On a jig grinder, hardened dies are clamped to this table, which travels left and right on a cross slide. Datum: middle of the table's top; x right, y back, z up, in mm.
- Work and fixture: 100 kg, on at least 430 x 225, held by T-slot 12 clamps.
- Slide ways stand on a face at z -75: 90° vee, 44 x 18, at y -85; flat, 46 x 20, at y 85. Both reach 385 to each side of the slide's middle. Travel ±209.5.
- Leadscrew nut, 60 x 76, seats at x 0, z -72.
- Oil rises in the flat way at the slide's middle and must also reach the nut.
- The screw's bearing boss, 84 mm round on z -95, starts 385 right of the slide's middle; the table passes over it.
- Trays hang on the ends (y ±102, z -14), a window on the front (z -52), a 480 mm scale behind (z -56). Way wipers are screwed to the ends (y ±68 and ±102, z -47.5), a 480 mm clamp strap to the front (x ±234, z -66).
- Dry grinding, 20 °C.
- Yearly need: 120.

The top is 483 x 254 mm, with three T-slots 76.2 mm apart. Grey iron GJL-300 can be scraped to fit the slide's ways. The table is sand-cast face down, so that slag and gas rise away from the face that is ground, then stress-relieved and milled.

It is 72 mm thick. The outer slots lie above the ways, and about 32 mm of iron remains between them. Three pockets underneath save about 8 kg and still leave 15 mm under the middle slot. Solid iron stays between them at the middle, where the nut is screwed on.

At full travel the right end reaches 209.5 + 241.5 = 451 mm, which is 66 mm past the start of the bearing boss. A round relief, 92 mm across and 70 deep, clears it by 4 mm.

The oil groove in the flat way is 332 mm long. Drilled passages lead from there to the nut. To keep the slide's outlet under it over the whole 419 mm of travel, the groove would have to be 431 mm long. But at full travel such a groove reaches 209.5 + 215.5 = 425 mm from the slide's middle, 40 mm past the end of the way. Beyond 169 mm of travel to either side its end is open, and the oil runs out there instead of rising to the nut. The shorter groove reaches 209.5 + 166 = 375.5 mm, so it always ends at least 9.5 mm inside the way and keeps its oil. It has the outlet under it up to 160 mm of travel to either side, with 6 mm to spare. Farther out, plain iron covers the outlet and a stroke of the pump gives the nut nothing. The rule for the machine's instructions is therefore: pump oil only with the table within 160 mm of the middle.

CAD program (build123d, mm):

```python
"""Table."""

import math
from build123d import *

X, Y, Z = Vector(1, 0, 0), Vector(0, 1, 0), Vector(0, 0, 1)
ADD = Mode.ADD
CUT = Mode.SUBTRACT
PLAY = 0.05
CLOTH, DRAFT = 1.0, 1.2  # coated fabric; sand castings, degrees
BASE_TOP = 800
OILING_TRAVEL = 160  # to either side of the middle; oil is pumped only within it
TABLE_X = 19
SADDLE_Y = -10
TABLE_L, TABLE_W, TABLE_H, TABLE_TOP = 483, 254, 72, 960
SLOT_PITCH, SLOT_THROAT, SLOT_HEAD, SLOT_LIP, SLOT_DEPTH = 76.2, 12, 20, 12.5, 21  # T-slot 12
SADDLE_H = 85
WAY_GAP = 3
Y_WAY_SPAN, X_WAY_SPAN, VEE_W, VEE_H, FLAT_W, FLAT_H = 330, 170, 44, 18, 46, 20  # both Y ways stay loaded with 100 kg at the end of the table's travel
FELT = 3
WIPER_T = 1.52
GALLERY_D = 6
OIL_HOLE = 4
OIL_GROOVE = (6, 1.5)
TABLE_OIL_Z = -36
X_SCREW_Z = 865
Y_SCREW_Z = 775
NUT_SEAT = 23
BOSS_RELIEF = (92, 70)
SIDE_PAD, LUG_Y, SCALE_LS, STRAP_T = 210, 100, (480, 330), 0.91  # scales and clamp straps
SADDLE = Pos(0, SADDLE_Y, BASE_TOP)
TABLE = Pos(TABLE_X, SADDLE_Y, TABLE_TOP)
NUTS = [Pos(TABLE_X, SADDLE_Y, X_SCREW_Z), Pos(0, SADDLE_Y, Y_SCREW_Z) * Rot(0, 0, 90)]
SCALES = [Location(Plane((TABLE_X, SADDLE_Y + TABLE_W / 2, 888), -X, Y)), Location(Plane((SIDE_PAD, LUG_Y, BASE_TOP), -Y, X))]
STRAPS = [Location(Plane((TABLE_X, SADDLE_Y - TABLE_W / 2, 888), X, -Y)), Location(Plane((-SIDE_PAD, LUG_Y, BASE_TOP), Y, -X))]
WIPERS = {kind: [*(Location(Plane((TABLE_X + s * TABLE_L / 2, SADDLE_Y + side * X_WAY_SPAN / 2, BASE_TOP + SADDLE_H), Y * s, X * s)) for s in (1, -1)),
                 *(SADDLE * Location(Plane((side * Y_WAY_SPAN / 2, s * TABLE_W / 2, 0), -X * s, Y * s)) for s in (1, -1))] for kind, side in (("vee", -1), ("flat", 1))}
HERE = Location()


def grid(xs, ys, zs):
    return [Vector(x, y, z) for x in xs for y in ys for z in zs]


def both(a):
    return (-a, a)


def left(spot):
    return (-spot[0], *spot[1:])


def mirrored(half):
    """Corners of the right half, and of their mirror image."""
    return half + [left(p) for p in reversed(half)]


def along(at, way):
    """A place whose z points that way."""
    return Location(Plane(origin=at, z_dir=way))


class Screws:
    """A set of like screws: where their heads bear (z out of the work), what they clamp, and how deep the heads are sunk."""
    def __init__(self, standard, d, length, seats, grip, sunk=0):
        self.standard, self.d, self.length = standard, d, length
        self.seats, self.grip, self.sunk = seats, grip, sunk


def seats(points, out):
    return [along(p, out) for p in points]


CAP = "ISO4762"
PAN = "ISO7045"
PITCHES = {2: 0.4, 3: 0.5, 4: 0.7, 5: 0.8, 6: 1, 8: 1.25, 10: 1.5, 12: 1.75, 16: 2, 20: 2.5}
NUT_SCREWS = Screws(CAP, 6, 20, seats(grid(both(20), both(30), [NUT_SEAT - 10]), -Z), 10)
TRAY_SCREWS = {s: Screws(CAP, 6, 20, seats(grid([s * (TABLE_L / 2 + CLOTH + 8)], both(102), [-14]), X * s), 8 + CLOTH) for s in (1, -1)}
WINDOW_SCREWS = Screws(CAP, 5, 16, seats(grid((-170, 0, 170), [-TABLE_W / 2 - 8], [-52]), -Y), 8)
SCALE_SCREWS = [Screws(CAP, 5, 20, seats(grid(both(length / 2 - 10), [16], [11]), Z), 11, 6) for length in SCALE_LS]
STRAP_SCREWS = [Screws(PAN, 4, 8, seats(grid(both(length / 2 - 6), [6], [STRAP_T]), Z), STRAP_T) for length in SCALE_LS]
WIPER_SCREWS = Screws(PAN, 4, 12, seats(grid(both(17), [27.5], [FELT + WIPER_T]), Z), FELT + WIPER_T)
NUT_DOWELS = grid([0], both(30), [NUT_SEAT])


def outline(points):
    """A sketch through corners (u, v) or (u, v, radius); a negative radius is a chamfer."""
    with BuildSketch() as sketch:
        Polygon(*[p[:2] for p in points], align=None)
        for u, v, r in (p for p in points if len(p) > 2 and p[2]):
            (fillet if r > 0 else chamfer)(sketch.vertices().sort_by_distance((u, v, 0))[0], abs(r))
    return sketch.sketch


def oblong(us, vs, r=0):
    return [(us[0], vs[0], r), (us[1], vs[0], r), (us[1], vs[1], r), (us[0], vs[1], r)]


def across(axis, at):
    return Pos(axis * at) * Location(Plane.YZ if axis is X else Plane.XZ if axis is Y else Plane.XY)


def prism(points, axis, span, mode=ADD):
    """An outline extruded along X (corners y, z), Y (x, z) or Z (x, y)."""
    return extrude(across(axis, min(span)) * outline(points), abs(span[1] - span[0]), dir=axis, mode=mode)


def block(xs, ys, zs, mode=ADD, r=0):
    return prism(oblong(xs, ys, r), Z, zs, mode)


def rod(d, at, way, length, mode=ADD):
    add(Solid.make_cylinder(d / 2, length, Plane(origin=at, z_dir=way)), mode=mode)


def hole(d, at, way, depth):
    rod(d, at, way, depth, CUT)


def disc(d, zs, at=(0, 0), mode=ADD):
    rod(d, (*at, zs[0]), Z, zs[1] - zs[0], mode)


def bore(d, zs, at=(0, 0)):
    disc(d, zs, at, CUT)


def drafted(points, axis, parting, *ends, mode=ADD, draft=DRAFT, edge=0):
    """An outline at the parting that narrows toward each end, where its edge may be rounded."""
    face = (across(axis, parting) * outline(points)).face()
    with BuildPart() as part:
        for end in ends:
            way = axis * math.copysign(1, end - parting)
            extrude(face if face.normal_at().dot(way) > 0 else -face, abs(end - parting), dir=way, taper=draft)
            if edge:
                fillet(part.faces().sort_by(Axis((0, 0, 0), way))[-1].edges(), edge)
    add(part.part, mode=mode)


def tapped(screws, *places):
    depth = screws.length + 3.5 * PITCHES[screws.d]
    add([Solid.make_cylinder(screws.d / 2, depth, Plane(place * seat).offset(-depth)) for place in places or [HERE] for seat in screws.seats], mode=CUT)


def way_sections(span, z, groove=False):
    """A vee and a flat standing on z, or the grooves that ride on them."""
    gap, relief, middle = (PLAY, 2, span / 2) if groove else (0, 0, span / 2)
    top = VEE_H + relief
    return [[(u - middle, v + z + gap) for u, v in mirrored([(VEE_W / 2, 0), (VEE_W / 2 - top, top)])],
            oblong((middle - FLAT_W / 2 - relief, middle + FLAT_W / 2 + relief), (z, z + FLAT_H + gap))]


def ways(axis, span, length, z, mode=ADD):
    for corners in way_sections(span, z, mode == CUT):
        prism(corners, axis, length, mode)


def oil_groove(axis, span, half):
    """Corners of the groove in a flat way that runs along that axis."""
    sides = [span / 2 + u for u in both(OIL_GROOVE[0] / 2)]
    return oblong(*((both(half), sides) if axis is X else (sides, both(half))), OIL_GROOVE[0] / 2 - 0.1)


def table_pockets():
    with BuildPart() as pockets:
        for xs in ((-218, -131), (-117, -28), (28, 156)):
            drafted(oblong(xs, both(52), 12), Z, -TABLE_H - 5, -36, draft=2, edge=5)
    return pockets.part


def t_slots():
    slot = mirrored([(SLOT_THROAT / 2 + 2, 1), (SLOT_THROAT / 2, -1), (SLOT_THROAT / 2, -SLOT_LIP), (SLOT_HEAD / 2, -SLOT_LIP), (SLOT_HEAD / 2, -SLOT_DEPTH)])
    return [[(y + k * SLOT_PITCH, z) for y, z in slot] for k in (-1, 0, 1)]


local, roof = TABLE.inverse(), FLAT_H - TABLE_H - WAY_GAP
with BuildPart() as part:
    block(both(TABLE_L / 2), both(TABLE_W / 2), (-TABLE_H, 0))
    ways(X, X_WAY_SPAN, both(TABLE_L / 2), -TABLE_H - WAY_GAP, CUT)
    add(table_pockets(), mode=CUT)  # ribbed underside
    hole(BOSS_RELIEF[0], (TABLE_L / 2, 0, X_SCREW_Z - TABLE_TOP), -X, BOSS_RELIEF[1])  # passes over the bearing boss
    for corners in t_slots():
        prism(corners, X, both(TABLE_L / 2), CUT)
    prism(oil_groove(X, X_WAY_SPAN, OILING_TRAVEL + 6), Z, (roof, roof + OIL_GROOVE[1]), CUT)  # never passes the end of the slide's way
    for y in (0, X_WAY_SPAN / 2):  # oil from the flat way to the nut
        bore(OIL_HOLE, (-TABLE_H, TABLE_OIL_Z), (0, y))
    hole(GALLERY_D, (0, TABLE_W / 2, TABLE_OIL_Z), -Y, TABLE_W / 2 + 4)
    hole(8, (0, TABLE_W / 2, TABLE_OIL_Z), -Y, 13)
    for at in NUT_DOWELS:
        hole(6, (local * NUTS[0] * Pos(at)).position, Z, 10)
    tapped(NUT_SCREWS, local * NUTS[0])
    tapped(SCALE_SCREWS[0], local * SCALES[0])
    tapped(STRAP_SCREWS[0], local * STRAPS[0])
    tapped(WIPER_SCREWS, *[local * place for places in WIPERS.values() for place in places[:2]])
    for screws in (*TRAY_SCREWS.values(), WINDOW_SCREWS):
        tapped(screws)

result = part.part
```
